Elbows and neck of a robot turn in a fork: a servo drives one cheek, and this part is the pivot for the other. It also holds a spring that makes the joint stiff enough to stay put without power.

Datum: the face of the fixed tongue; plus is outward.

- In the tongue: a recess 10.4 mm across and 1.5 mm deep, with an M4 thread below it.
- From 0 to 0.5 mm: a fibre friction washer (16 x 28 mm), glued to the tongue; the spring presses the cheek on it.
- From 0.5 to 3.5 mm: the moving cheek, nylon or steel, with a 10 mm hole.
- Then a 0.5 mm thrust washer (10.1 x 20 mm) and a wave washer (10.5 x 20 mm), which gives 100 N at a height of 0.7 mm.
- The pivot should be able to settle on the servo's axis before it is fixed.
- Radial load: up to 420 N.
- Room: 22 mm across, and 9 mm outward including a 2.2 mm screw head.
- Fifteen a year. No lubrication.

The part is a pivot pin with a head, and it runs dry against nylon and steel. Brass C360 suits that and turns freely, so it is made from bar in one go.

The journal is 9.94 mm, which leaves 0.06 mm in the cheek's hole. At 420 N on 3 mm of cheek the pressure is about 14 MPa. The journal goes on 1.5 mm into the tongue's recess and ends at +4.7 mm. That is the sum of the friction washer, the cheek, the thrust washer and the wave washer at its working height, so tightening the screw sets the spring to about 100 N; the thrust washer is picked to take up tolerances.

The head is 20 mm across, to cover the wave washer, and 1.5 mm thick. With the screw's head the stack ends at 8.4 mm. The bore is 4.2 mm for the M4 screw, and so leaves the bush 0.1 mm each way to find the servo's axis before it is clamped.

CAD program (build123d, mm):

```python
"""Idler bush. Let into the tongue opposite the horn and screwed to it; the fork's cheek turns on it, and its head bears on the wave washer."""

from build123d import *

FORK_PLAY = 0.5
CHEEK = 3
IDLER_D, IDLER_PLAY, IDLER_HEAD, IDLER_SPIGOT = 10, 0.06, (20, 1.5), 1.5
THRUST_WASHER = (10.1, 20, 0.5)
WAVE_WASHER = (10.5, 20, 0.7)
UNDER = (Align.CENTER, Align.CENTER, Align.MAX)
CUT = Mode.SUBTRACT


def sunk(places, depth):
    return [p * Pos(0, 0, -depth) for p in places]


def holes(d, depth, places, above=0.0):
    """Holes down from each place, begun that far above it."""
    with Locations(*sunk(places, -above)):
        Cylinder(d / 2, depth + above, align=UNDER, mode=CUT)


def outline(plane, points, radius=0.0, grow=0.0):
    with BuildSketch(plane) as sketch:
        Polygon(*points, align=None)
        if radius:
            fillet(sketch.vertices(), radius)
        if grow:
            offset(amount=grow, kind=Kind.ARC)
    return sketch.sketch


def turned(profile, mode=Mode.ADD):
    """Revolves (diameter, z) corners about z."""
    revolve(outline(Plane.XZ, [(d / 2, z) for d, z in profile]), Axis.Z, mode=mode)


def stepped(steps, lead=0.5, inside=False):
    """The corners of steps (diameter, z from, z to), each free edge with a lead-in chamfer."""
    corners, way = [], 1 if inside else -1
    for k, (d, start, end) in enumerate(steps):
        free = [not 0 <= j < len(steps) or way * (steps[j][0] - d) > 2.5 * lead for j in (k - 1, k + 1)]
        corners += [(d + 2 * way * lead, start), (d, start + lead)] if free[0] else [(d, start)]
        corners += [(d, end - lead), (d + 2 * way * lead, end)] if free[1] else [(d, end)]
    return corners


def bush(outside, inside=(), lead=0.5):
    """A turned profile from its outer and inner steps."""
    bore = stepped(inside, lead, True) if inside else [(0, outside[0][1]), (0, outside[-1][2])]
    return stepped(outside, lead) + bore[::-1]


THRUST_Z = FORK_PLAY + CHEEK
IDLER_L = THRUST_Z + THRUST_WASHER[2] + WAVE_WASHER[2]
IDLER_STEPS, IDLER_BORE = [(IDLER_D - IDLER_PLAY, -IDLER_SPIGOT, IDLER_L), (IDLER_HEAD[0], IDLER_L, IDLER_L + IDLER_HEAD[1])], 4.2

with BuildPart() as part:
    turned(bush(IDLER_STEPS, lead=0.3))
    holes(IDLER_BORE, IDLER_STEPS[1][2] + IDLER_SPIGOT, [Pos(0, 0, IDLER_STEPS[1][2])])

result = part.part
```
